Background: a toy's crankshaft is driven through a slipping clutch. A loose acetal gear is pressed by a spring against this piece, which must turn the shaft.

Requirements, with x along the shaft from the gearbox's middle:
- Shaft: 4 mm steel, knurled, beyond a 4.6 mm shoulder at x = 4.6. The piece must not creep along it or turn on it.
- Gear: its clutch ring ends at x = 4.6, between radii 3.3 and 5.05. It has six radial notches, 0.8 mm deep, 2.2 mm wide at the mouth and 0.6 mm at the floor, with 45 degree flanks.
- Spring force: 6.6 N engaged, 7.7 N slipping.
- Torque: holds 45 mN m, slips at 52.
- The shaft's bearing boss, 7 mm across, faces the piece at x = 8.45.
- Room: 8 mm radius.
- Greased, indoors; 60,000 a year.

Against an acetal gear I use nylon, since unlike plastics slide better, and it is tough enough to be pressed on a knurl without cracking. It is injection moulded.

A disc 11 mm across and 1.5 mm thick covers the gear's ring. Six dogs stand 0.8 mm out of it and fill the notches. They run a little past the ring inside and outside, so the whole width of the ring bears. At 52 mN m and a mean radius of 4.2 mm the six share 12.5 N.

Behind the disc a boss of about 7.3 mm runs to x = 8.3. That gives 3.7 mm of grip on the knurl and leaves 0.15 mm of end play to the bearing. The bore is 3.94 mm, a 0.06 mm press, with about 1.7 mm of wall round it.

The disc is pressed up to the shaft's shoulder. This sets the spring's length, and with it the slip torque, without any adjusting.

The part in FreeCAD (millimetres):

```python
"""Clutch hub. It lies along z, which is the brief's x; z = 0 is the gearbox's middle."""

import FreeCAD as App
import Part
from FreeCAD import Vector

WALL = 1.5
ROD_D = 4
GRIP = 0.06
OUTPUT_WHEEL = (1, 3.8)
CLUTCH_D, CLUTCH_TEETH, CLUTCH_H, CLUTCH_END = 11, 6, 0.8, 8.3
CLUTCH_RING = (3.3, 5.05)


def clutch_teeth():
    face = OUTPUT_WHEEL[1] + CLUTCH_H
    start, end = CLUTCH_RING[0] - 0.2, CLUTCH_D / 2 - 0.15
    points = [(-0.3 - CLUTCH_H, face), (0.3 + CLUTCH_H, face), (0.3, face - CLUTCH_H), (-0.3, face - CLUTCH_H)]
    outline = Part.makePolygon([Vector(start, y, z) for y, z in points + points[:1]])
    tooth = Part.Face(outline).extrude(Vector(end - start, 0, 0))
    return [tooth.rotated(Vector(0, 0, 0), Vector(0, 0, 1), k * 360 / CLUTCH_TEETH) for k in range(CLUTCH_TEETH)]


face = OUTPUT_WHEEL[1] + CLUTCH_H
disc = Part.makeCylinder(CLUTCH_D / 2, WALL, Vector(0, 0, face))
boss = Part.makeCone(3.7, 3.6, CLUTCH_END - face - WALL, Vector(0, 0, face + WALL))
hub = disc.multiFuse([boss] + clutch_teeth())
hub = hub.cut(Part.makeCylinder((ROD_D - GRIP) / 2, 10))

result = hub.removeSplitter()
Part.show(result)
```
